- Seal a robot's connector box against the base casting behind it, and close the gap round the cable harness that passes between them.
- Datum: the middle of the box's back; x across, z up.
- Base: flat wall, 169 mm wide at the box's bottom and 164 mm at its top, with a window of 66 x 44 mm centred at (42, -20).
- Box: sheet steel back, 184 x 124 mm, with a 42 mm hole at (50, -20).
- Harness: a bundle 26 mm across through that hole.
- Four M5 screws at (±72, ±44). Each passes a metal spacer, 10 mm across, which fixes the gap between box and wall at 2 mm.
- Environment: grinding dust, some damp, 5 to 40 °C. The bundle moves little here.
- 300 a year.

Two jobs meet in one plane, so one sheet can do both. I cut it from 3 mm closed-cell foam. The spacers stop it at 2 mm, a squeeze of one third, however hard the screws are tightened.

The sheet is 164 x 120 mm, which just fits the casting's wall at its narrow top and stays 2 mm inside the box's top and bottom. Four holes of 11 mm clear the 10 mm spacers; smaller ones would pinch foam under the metal and spoil the gap.

The harness hole is 22 mm, while the steel behind it is open to 42 mm. The foam thus reaches 10 mm inward all round and keeps the cables off the sheet's cut edge. The base's window leaves the foam loose there, so a hole of the bundle's own 26 mm would have no squeeze and wouldn't seal; 22 mm gives 2 mm of squeeze all round. Dust would still get in between the round cables, so at assembly butyl tape is pressed in between them and wound round the bundle where it passes the foam. No separate rubber ring is needed then.

The part in FreeCAD (millimetres):

```python
"""Harness gasket. Seals the box on the base, and closes round the harness.

The origin is level with the middle of the box's back, on the base's wall. x runs across, y down (the brief's z, reversed) and z from the wall to the box.
"""

import FreeCAD as App
import Part
from FreeCAD import Vector

SINK = {3: 6, 4: 8, 5: 10, 6: 11, 8: 15, 10: 18}
BACK_W = 170
WINDOW_Z = 62
BOX_H = 124
BOX_Z = 20
TRUNK_X = 50
FOAM_T = 3
BOX_SCREWS = [(x, z) for x in (-72, 72) for z in (38, 126)]


def block(w, h, z0, z1, r):
    box = Part.makeBox(w, h, z1 - z0, Vector(-w / 2, -h / 2, z0))
    corners = [e for e in box.Edges if e.BoundBox.ZLength > (z1 - z0) / 2]
    return box.makeFillet(r, corners)


def drill(shape, points, d, depth):
    holes = [Part.makeCylinder(d / 2, depth, Vector(x, y, 0)) for x, y in points]
    return shape.cut(holes)


TRUNK_D = 26
TRUNK_SQUEEZE = 2  # all round the harness, whose gaps between the cables are filled with butyl tape

BOX_MIDDLE = BOX_Z + BOX_H / 2


def on_back(points):
    return [(x, BOX_MIDDLE - z) for x, z in points]


gasket = block(BACK_W - 6, BOX_H - 4, 0, FOAM_T, r=4)
gasket = drill(gasket, on_back(BOX_SCREWS), SINK[5] + 1, FOAM_T)
gasket = drill(gasket, on_back([(TRUNK_X, WINDOW_Z)]), TRUNK_D - 2 * TRUNK_SQUEEZE, FOAM_T)

result = gasket
Part.show(result)
```
